- Keeps sand and litter out of the left chain's lane on a sifting conveyor, and turns them onto the screen.
- Datum: tail shaft axis. Run goes up the conveyor's 35° slope, rise square to it, x from the machine's middle.
- Outer neighbour: steel side wall, inner face at x = 334. Over the pan it begins at run -98; from rise 44 its front edge is upright in the machine, and so leans back to run -71 at rise 82. Sand from a wider swath is turned in just ahead of that edge.
- Chain: inner plates from x = 293 to 296, 11.8 mm high. Its centre line passes at rise 28 over the tail shaft, 66 over a shaker cam at run 600, and 65 over the head shaft at run 805. The tail shaft can move 26 mm down the slope.
- Feed pan under the front end: its top is at rise 27 at run -110, and 29 at run -68.
- Rubber fingers on the belt reach out to x = 278. The steel cleats that carry them end at x = 293, and stand 17 mm above the chain's centre line.
- Load: wet sand and small stones at 0.7 m/s. 40 a year.

The lane is open on top, toward the screen and at the front, so the cover needs three faces: roof, skirt and nose. One blank of 1.2 mm S235 gives all three with two bends, and welds to the steel wall.

The skirt stands at x = 296, 18 mm clear of the fingers and 3 mm clear of the cleats' ends. Its lower edge follows the chain 2.5 mm above the plates, including the hump over the cam and the tail shaft's furthest position.

The roof falls 23° from wall to skirt. With the conveyor's own slope this makes about 42° from level, steep enough for dry sand to slide off onto the screen. Wet sand can cling at that angle, and must then be hosed off.

The nose's foot runs slantwise from run -103 at x = 334 to the skirt at run -68, a quarter of a millimetre over the pan, and steers sand inward.

The nose leans back 35°, as the wall's front edge does, and the roof and skirt are cut back to meet it. Square to the slope on the same foot, it would leave a hole that widens to 32 mm at the roof, where sand from the sides would run in behind the nose. Leaning, its outer edge lies 6 mm behind the wall's front edge from rise 44, and is welded to the wall right up to the roof. Below rise 34 it still stands ahead of the wall, by up to 5 mm at the pan, and the weld must fill that corner.

The part in FreeCAD (millimetres):

```python
"""Left chain cover."""

import FreeCAD as App
import Part
from FreeCAD import Vector
from math import cos, degrees, hypot, pi, radians, sin, tan

X = Vector(1, 0, 0)
LEFT = 1


def polar(radius, angle, centre=(0, 0)):
    return centre[0] + radius * cos(radians(angle)), centre[1] + radius * sin(radians(angle))


def along(origin, angle, run, rise=0):
    """The point that lies run along a slope from origin, and rise above it."""
    return polar(rise, angle + 90, polar(run, angle, origin))


SEAM = 0.25
RELIEF = 1
RAMP_ANGLE, TAIL_SHAFT_AT = 35, (-500, 64)  # the conveyor's slope; the tail shaft's place in the machine, rearward and up
CHAIN_PITCH = 12.7
CHAIN_PLATE = (11.8, 3.2)
BELT_TEETH = (32, 14)
BELT_RUN = 805.5
COVER_X, COVER_T, COVER_RUNS, COVER_TOP, COVER_SLOPE, COVER_GAP = 296, 1.2, (-103, -68), (66, 92), 23, 2.5  # where its nose's foot leaves the wall and meets the skirt; the roof's height at the skirt, over that foot and at the head
BELT_TAKE_UP = 26
SHAKER_BACK = 205.3
SHAKER_RISE = 20
CAM_R = 40
WALL_X = 334
CUT = 30  # how deep the digging blade's edge runs; the feed pan lies parallel to the blade
BLADE_EDGE = (-686, -CUT)
BLADE_ANGLE = 38
STRIP = (2 * COVER_X - 2, 28, 3)
FLAP_T = 5
PAN_DOWN = STRIP[2] + FLAP_T


def on_ramp(point):
    """The run and rise, from the tail shaft, of a point given in the machine's (y, z)."""
    return along((0, 0), -RAMP_ANGLE, point[0] - TAIL_SHAFT_AT[0], point[1] - TAIL_SHAFT_AT[1])


def chain_r(teeth):
    return teeth * CHAIN_PITCH / (2 * pi)


BELT_WHEELS = [(0, 0, chain_r(BELT_TEETH[0])), (-SHAKER_BACK, SHAKER_RISE, CAM_R + CHAIN_PLATE[0] / 2), (-BELT_RUN, 0, chain_r(BELT_TEETH[1]))]


def outline_normal(points):
    return sum((a.cross(b) for a, b in zip(points, points[1:] + points[:1])), Vector()).normalize()


def shared_edge(one, other):
    """The numbers of the edges along which two outlines meet, or None."""
    for i, (a, b) in enumerate(zip(one, one[1:] + one[:1])):
        way = (b - a).normalize()
        for j, (c, d) in enumerate(zip(other, other[1:] + other[:1])):
            low, high = sorted(((c - a).dot(way), (d - a).dot(way)))
            if max((c - a).cross(way).Length, (d - a).cross(way).Length) < 0.01 and min(high, (b - a).Length) - max(low, 0) > 1:
                return i, j


def polygon_face(points):
    return Part.Face(Part.makePolygon(points + points[:1]))


def folded(faces, outside, thickness, radius):
    """Folded sheet from its outer faces, drawn to sharp corners. The first looks toward outside; each other one is bent
    from the first that it meets. Where it meets a further face, both stop short for a corner weld."""
    faces = [[Vector(*p) for p in face] for face in faces]
    if outline_normal(faces[0]).dot(outside) < 0:
        faces[0].reverse()
    edge_way = lambda face, i: (face[(i + 1) % len(face)] - face[i]).normalize()
    backs, bends = [[0] * len(face) for face in faces], []
    for k, face in enumerate(faces[1:], 1):
        parent = next(n for n in range(k) if shared_edge(faces[n], face))
        i, j = shared_edge(faces[parent], face)
        if edge_way(faces[parent], i).dot(edge_way(face, j)) > 0:
            face.reverse()
            i, j = shared_edge(faces[parent], face)
        first, second = outline_normal(faces[parent]), outline_normal(face)
        angle, convex = first.getAngle(second), first.cross(second).dot(edge_way(faces[parent], i)) > 0
        backs[parent][i] = backs[k][j] = (radius + thickness * convex) * tan(angle / 2)
        bends.append((parent, i, k, j, angle, convex))
    trimmed, solids = [], []
    for face, back in zip(faces, backs):
        normal, count = outline_normal(face), len(face)
        for other in faces:
            if other is face:
                continue
            met = shared_edge(face, other)
            if met and not back[met[0]]:
                opening = normal.cross(edge_way(face, met[0])).getAngle(outline_normal(other).cross(edge_way(other, met[1])))
                back[met[0]] = thickness / tan(opening / 2) + SEAM
        ways = [edge_way(face, i) for i in range(count)]
        starts = [face[i] + normal.cross(ways[i]) * back[i] for i in range(count)]
        trimmed.append([starts[i] + ways[i] * ((starts[i - 1] - starts[i]).cross(ways[i - 1]).dot(normal) / ways[i].cross(ways[i - 1]).dot(normal)) for i in range(count)])
        solids.append(polygon_face(trimmed[-1]).extrude(normal * -thickness))
    for parent, i, k, j, angle, convex in bends:
        start, way, normal = trimmed[parent][i], edge_way(faces[parent], i), outline_normal(faces[parent])
        reach = lambda n, e: (trimmed[n][e % len(trimmed[n])] - start).dot(way)
        relief = lambda step: RELIEF * bool(backs[parent][(i + step) % len(backs[parent])] or backs[k][(j - step) % len(backs[k])])
        a = start + way * (max(0, reach(k, j + 1)) + relief(-1))
        b = start + way * (min(reach(parent, i + 1), reach(k, j)) - relief(1))
        section = polygon_face([a, b, b - normal * thickness, a - normal * thickness])
        if convex:
            solids.append(section.revolve(a - normal * (radius + thickness), way, degrees(angle)))
        else:
            solids.append(section.revolve(a + normal * radius, way * -1, degrees(angle)))
    return solids[0].multiFuse(solids[1:], 1e-4).removeSplitter().Solids[0]


def blade_point(run, rise=0):
    return along(BLADE_EDGE, BLADE_ANGLE, run, rise)


side = LEFT

(nose, start), (head, tail), width = COVER_RUNS, map(chain_r, BELT_TEETH), WALL_X - COVER_X
eave, tip = WALL_X - COVER_T * sin(radians(COVER_SLOPE)), WALL_X - COVER_T * (start - nose) / hypot(start - nose, width / cos(radians(RAMP_ANGLE)))
climb = (COVER_TOP[1] - COVER_TOP[0]) / (BELT_RUN - start)  # the roof's, along the run
slant = lambda x: start + (nose - start) * (x - COVER_X) / width
pan = lambda run: on_ramp(blade_point(0, -PAN_DOWN))[1] + (run - on_ramp(blade_point(0, -PAN_DOWN))[0]) * tan(radians(BLADE_ANGLE - RAMP_ANGLE)) + SEAM + COVER_T / 2  # the leaning nose's back edge hangs half its thickness lower
roof = lambda x, run: (side * x, run, COVER_TOP[0] + climb * (run - start) + (x - COVER_X) * tan(radians(COVER_SLOPE)))
brow = lambda x: roof(x, slant(x) + (roof(x, slant(x))[2] - pan(slant(x))) / (1 / tan(radians(RAMP_ANGLE)) - climb))  # where the nose, upright in the machine like the wall's front edge, meets the roof
over = CHAIN_PLATE[0] / 2 + COVER_GAP
hem = [(start, pan(start)), (-BELT_TAKE_UP, tail + over), (BELT_RUN - SHAKER_BACK, SHAKER_RISE + BELT_WHEELS[1][2] + over), (BELT_RUN, head + over)]
skirt = [(side * COVER_X, *p) for p in hem] + [roof(COVER_X, BELT_RUN), brow(COVER_X)]
faces = [skirt, [brow(COVER_X), roof(COVER_X, BELT_RUN), roof(eave, BELT_RUN), brow(eave)],
         [skirt[0], skirt[-1], brow(tip), (side * tip, slant(tip), pan(slant(tip)))]]

result = folded(faces, X * -side, COVER_T, COVER_T)
Part.show(result)
```
